A robot forearm's moulded hood has a slot down its rear so that it can be lifted off past a cable conduit. We need the piece that closes the slot, 300 a year.

Datum: the centre of the hood's round rear end, at its lower edge.

- The hood's outside has a radius of 45.8 mm at the bottom and leans in by 0.5°. A band of 47 mm radius runs up to height 18.5. The top is level at 190. Walls are 2.5 mm.
- The slot is 50 mm wide at the bottom and starts 18 mm behind the centre. Its sides lean in by 0.5° too, which leaves 46.7 mm at the top.
- Two 3 mm pegs hang from the hood's top, 24.5 mm behind the centre and 27 mm to each side, from height 187.5 down to 180, where they have tapered to 2.4 mm. They should tie the slot's edges together.
- The forearm's rim, 44.2 mm in radius, has M3 holes at height 5, 17° to each side of the rear.
- A connector plate fills the top, with a round end of 37 mm radius centred 4 mm ahead of the datum.
- Match the hood's colour and surface; no gap into the inside that a 1 mm wire could enter (IP40).

It has to look like part of the hood, so it continues the same outside, band and 2.5 mm wall, and is moulded in the same white PC-ABS. The strip leaves a 0.2 mm seam at each side of the slot, and 0.4 mm round the connector plate.

A straight seam would still open into the inside. Above the band, lips 2 mm thick therefore reach 8 mm behind the hood at each edge. At height 183.5 the lips end in a 2 mm shelf with two 3.2 mm holes. The hood's pegs drop into them as it comes down, and keep the slot from spreading. Two screws at the band hold the bottom.

The piece is moulded lying, with its outside to the cavity, so the mould opens square to the strip. The top, lips and shelves would then lie along the pull, and get 1° of draft on their faces. The screw and peg holes are drilled in a jig afterwards, which saves slides in the mould.

The model, in build123d:

```python
"""Rear cover.

The brief's datum lies at x = -146, y = 0, z = 236 here; +x points to the rear and +z up. The deck is the connector plate.
"""

import math
from functools import cache
from build123d import *

INNER_LINK = 150
OUTER_LINK = 250
ELBOW_X = -INNER_LINK
QUILL_X = ELBOW_X - OUTER_LINK
CLEAR = {3: 3.4, 4: 4.5, 5: 5.5, 6: 6.6, 8: 9, 10: 11}


def both_sides(xs, y):
    return [(x, side * y) for x in xs for side in (-1, 1)]


ARM_Z = 218
ARM_TOP = 246
ARM_W = 90
ARM_REAR_X = -146
COVER_SCREWS_X = (-392.5, -279.5, -166.5)
COVER_SCREWS_Z = 241
COVER_W, COVER_WALL, COVER_Z, BAND_W, BAND_TOP, BAND_BEVEL = 91.6, 2.5, 236, 94, 254.5, 1
DRAFT = 0.5  # of the cover's upright walls
COVER_TOP, COVER_STEP_Z, SLOPE_TOP_X, SLOPE_FOOT_X, SLOPE_R, COVER_EDGE_R = 511, 426, -328, -297.5, 7, 2.5
COVER_INNER_R, RIB_T, RIBS_X = 1, 1.4, (-385, -330, -275, -220, -165)
SCREW_PAD_W, SCREW_PAD_T, REAR_PAD_W = 11, 0.25, 38  # pads inside the band, on which the screws press it to the rim
SLOT_X, SLOT_W, SEAM, REAR_COVER_TURN = -128, 50, 0.2, 17
LIP_W, LIP_ROOT, LIP_T, LIP_Z, LIP_TOP = 8, 2, 2, 256, 419.5
LIP_PLAN_W = COVER_W - 2 * (COVER_WALL + SEAM)
RIB_DRAFT, RIB_DRAFT_X, RIB_DRAFT_R = 1, -113, 39
PEGS = both_sides((-121.5,), 27)
PEG_HOLE = 3.2
NOSE_SUNK, NOSE_BEVEL = 2.5, 2.2
NOSE_LINE = [(-374.5, COVER_TOP + 5), (-376.5, 443), (-385, 375), (-396, 341), (-413, 313), (-432, 299), (-448, 297)]  # x, z
DECK_W = 74
DECK_FRONT = -246
DECK_CORNER = 6
DECK_GAP = 0.4
UP = (Align.CENTER, Align.CENTER, Align.MIN)
DOWN = (Align.CENTER, Align.CENTER, Align.MAX)


def chamfered(section):
    """The corners of a half section as radius and z, with its chamfers drawn out."""
    plain, points = [Vector(p[0] / 2, p[1]) for p in section], []
    for k, corner in enumerate(section):
        here, beside = plain[k], (plain[k - 1], plain[(k + 1) % len(plain)])
        points += [here + (other - here).normalized() * corner[2] for other in beside] if len(corner) > 2 else [here]
    return [(p.X, p.Y) for p in points]


def half_section(section):
    with BuildSketch(Plane.XZ) as sketch:
        with BuildLine():
            Polyline(*chamfered(section), close=True)
        make_face()
    return sketch.sketch


def from_above(points, z):
    return [Location((x, y, z)) for x, y in points]


def plain_hole(d, depth):
    Cylinder(d / 2, depth, align=DOWN, mode=Mode.SUBTRACT)


def cover_plan(width, z=0):
    with BuildSketch(Plane.XY.offset(z)) as plan:
        with Locations(((QUILL_X + ARM_REAR_X) / 2, 0)):
            SlotCenterToCenter(ARM_REAR_X - QUILL_X, width)
    return plan.sketch


def from_rear(radius):
    """The places of the rear cover's screws, at that radius from the centre of the rim's round end."""
    return [Pos(ARM_REAR_X, 0, COVER_SCREWS_Z) * Rot(Z=side * REAR_COVER_TURN) * Location((radius, 0, 0), (0, 90, 0)) for side in (-1, 1)]


def cover_side(inset):
    """The stepped side view, moved in by inset."""
    with BuildSketch(Plane.XZ) as side:
        with BuildLine():
            Polyline((QUILL_X - ARM_W, ARM_Z), (0, ARM_Z), (0, COVER_STEP_Z), (SLOPE_FOOT_X, COVER_STEP_Z), (SLOPE_TOP_X, COVER_TOP), (QUILL_X - ARM_W, COVER_TOP), close=True)
        make_face()
        fillet([v for v in side.vertices() if SLOPE_TOP_X - 1 < v.X < SLOPE_FOOT_X + 1], SLOPE_R)
        if inset:
            offset(amount=-inset)
    return side.sketch


def nose_panel(inset):
    """The side view of the sunk nose panel; inside, its line is moved so that the bevel keeps the wall."""
    grown = inset * math.tan(math.radians(45 / 2))
    line = [(x + grown, z - grown) for x, z in NOSE_LINE]
    with BuildSketch(Plane.XZ) as panel:
        with BuildLine():
            Spline(*line, tangents=((-0.02, -1), (-1, 0)))
            Polyline(line[-1], (QUILL_X - ARM_W, line[-1][1]), (QUILL_X - ARM_W, line[0][1]), line[0])
        make_face()
    return panel.sketch


def drafted(width, top):
    return extrude(cover_plan(width, COVER_Z), amount=top - COVER_Z, taper=DRAFT, mode=Mode.PRIVATE)


def stepped_block(width, inset):
    with BuildPart() as block:
        add(drafted(width, COVER_TOP + 1))
        extrude(cover_side(inset), amount=ARM_W, both=True, mode=Mode.INTERSECT)
        roof = [e for e in block.edges() if e.bounding_box().min.Z > COVER_STEP_Z - inset - 1 and e.bounding_box().size.X > 0.01]
        fillet(roof, COVER_INNER_R if inset else COVER_EDGE_R)
    return block.part


def cover_body(inset):
    """The cover's hood as one solid, or the room inside a wall of inset."""
    width = COVER_W - 2 * inset
    with BuildPart() as body:
        add(drafted(width, COVER_TOP + 1))
        extrude(nose_panel(inset), amount=ARM_W, both=True, mode=Mode.SUBTRACT)
        chamfer([e for e in body.faces().filter_by(GeomType.EXTRUSION).edges() if e.bounding_box().min.Z < COVER_TOP - 1], NOSE_BEVEL)
        add(stepped_block(width, inset), mode=Mode.INTERSECT)
        add(stepped_block(width - 2 * NOSE_SUNK, inset))
    return body.part


@cache
def cover_outside():
    with BuildPart() as outside:
        add(drafted(BAND_W, BAND_TOP))
        chamfer(outside.edges().group_by(Axis.Z)[-1], BAND_BEVEL)
        add(cover_body(0))
    return outside.part


@cache
def cover_room():
    with BuildPart() as room:
        add(drafted(BAND_W - 2 * COVER_WALL, BAND_TOP - COVER_WALL))
        with BuildSketch(Plane.XY.offset(COVER_Z)):  # the screws' pads
            with Locations(*[(x, 0) for x in COVER_SCREWS_X]):
                Rectangle(SCREW_PAD_W, BAND_W)
            with Locations((ARM_REAR_X, 0)):
                Rectangle(BAND_W, REAR_PAD_W, align=(Align.MIN, Align.CENTER))
        extrude(amount=BAND_TOP - COVER_Z, mode=Mode.SUBTRACT)
        add(drafted(BAND_W - 2 * (COVER_WALL + SCREW_PAD_T), BAND_TOP - COVER_WALL))
        with BuildSketch(Plane.XY.offset(ARM_TOP)):  # short ribs that rest on the arm's rim
            with Locations(*[(x, 0) for x in RIBS_X]):
                Rectangle(RIB_T, BAND_W)
        extrude(amount=BAND_TOP - ARM_TOP, taper=-DRAFT, mode=Mode.SUBTRACT)
        add(cover_body(COVER_WALL))
        extrude(Pos(Z=COVER_STEP_Z) * deck_outline(DECK_GAP), amount=-2 * COVER_WALL)
    return room.part


def deck_outline(gap=0):
    with BuildSketch() as outline:
        with Locations((DECK_FRONT - gap, 0)):
            Rectangle(ELBOW_X - DECK_FRONT + gap, DECK_W + 2 * gap, align=(Align.MIN, Align.CENTER))
        fillet(outline.vertices().group_by(Axis.X)[0], DECK_CORNER + gap)
        with Locations((ELBOW_X, 0)):
            Circle(DECK_W / 2 + gap)
    return outline.sketch


def rear_slot(width, lean=0):
    """lean: the angle by which its sides close in toward the deck."""
    closed = (RIB_DRAFT_X - SLOT_X) * math.tan(math.radians(lean))
    half = [(SLOT_X, width / 2 - closed), (RIB_DRAFT_X, width / 2), (SLOT_X + BAND_W, width / 2)]
    with BuildSketch(Plane.XY.offset(COVER_Z)) as plan:
        Polygon(*[(x, -y) for x, y in half], *half[::-1], align=None)
    return extrude(plan.sketch, amount=COVER_STEP_Z + 1 - COVER_Z, taper=DRAFT, mode=Mode.PRIVATE)


REAR_COVER_SCREWS = from_rear(BAND_W / 2)


def rib_draft(z):
    """The shallow double cone that comes off a level face of the rear cover at that height."""
    rise = RIB_DRAFT_R * math.tan(math.radians(RIB_DRAFT))
    return Pos(ARM_REAR_X, 0, z) * Solid.revolve(half_section([(0, -rise), (2 * RIB_DRAFT_R, 0), (0, rise)]).face(), 360, Axis.Z)


def rear_cover_outside():
    """The strip that fills the slot, and the lips that lie behind the slot's edges, as one solid."""
    with BuildPart() as outside:
        add(cover_outside() - rib_draft(COVER_STEP_Z))
        add(rear_slot(SLOT_W - 2 * SEAM, RIB_DRAFT), mode=Mode.INTERSECT)
        extrude(Pos(Z=COVER_Z) * deck_outline(DECK_GAP), amount=COVER_STEP_Z - COVER_Z, mode=Mode.SUBTRACT)
        add((drafted(LIP_PLAN_W, LIP_TOP) - rib_draft(LIP_TOP)) & rear_slot(SLOT_W + 2 * LIP_W, RIB_DRAFT))
    return outside.part


def rear_cover_room():
    with BuildPart() as lips:
        with Locations((ARM_REAR_X, 0, LIP_Z)):
            Box(BAND_W, BAND_W, COVER_TOP - LIP_Z, align=UP)
        add(rear_slot(SLOT_W - 2 * LIP_ROOT, -RIB_DRAFT), mode=Mode.SUBTRACT)
        add(drafted(LIP_PLAN_W - 2 * LIP_T, LIP_TOP - LIP_T) + rib_draft(LIP_TOP - LIP_T), mode=Mode.SUBTRACT)
    return cover_room() + rib_draft(COVER_STEP_Z - COVER_WALL) - lips.part


with BuildPart() as cover:
    add(rear_cover_outside())
    add(rear_cover_room(), mode=Mode.SUBTRACT)
    with Locations(*from_above(PEGS, LIP_TOP)):
        plain_hole(PEG_HOLE, LIP_T)
    with Locations(*REAR_COVER_SCREWS):
        plain_hole(CLEAR[3], COVER_WALL + 1)

result = cover.part
```
